Long M8 bolts squeeze the laminated yokes of a transformer. If a bolt touches the steel along its length, it can close an electrical loop and heat up. This part keeps it apart.

- The bolt passes through 11 mm holes in a 5 mm steel clamp, a 115 mm yoke, another 5 mm clamp and a 3 mm insulating washer: 128 mm between the steel washers at either end.
- Voltage to be held off: under 3 V, but against the sharp edges of thin laminations.
- The bolt's 5 kN must go into the yoke, not into this part.
- Varnish baking, then years in insulation of the 220 °C class.
- 8,000 a year.

The voltage is trifling; rough edges and heat are the real demands. A wound glass-fibre tube stands both, and can be bought by length and sawn off, with no tool to pay for.

Between an 8 mm bolt and an 11 mm hole there are 1.5 mm a side. A tube of 10.5 mm outside and 8.5 mm inside uses 1 mm of that as wall and leaves 0.5 mm of play in diameter both inside and out, so it slides in even when the laminations aren't quite in line.

It is cut to 127.2 mm, which is 0.8 mm less than the 128 mm between the steel washers. The washers therefore don't pinch it unless the stack comes out more than 0.8 mm thin, and the bolt's force stays on the clamps. It still runs right through the far clamp and into the insulating washer, so no bare stretch of bolt faces the steel there.

The model, in build123d:

```python
"""Bolt sleeve."""

from build123d import *

CLAMP_T = 5
ON_FACE = (Align.CENTER, Align.CENTER, Align.MIN)
STACK = 115
CLAMP_GRIP = STACK + 2 * CLAMP_T
SLEEVE_D = 10.5
SLEEVE_WALL = 1
SLEEVE_PLAY = 0.4
COLLAR_T = 3
SLEEVE_L = CLAMP_GRIP + COLLAR_T - 2 * SLEEVE_PLAY
bore = SLEEVE_D - 2 * SLEEVE_WALL
outside = SLEEVE_D
thickness = SLEEVE_L

with BuildPart() as washer:
    Cylinder(outside / 2, thickness, align=ON_FACE)
    Hole(bore / 2)

result = washer.part
```
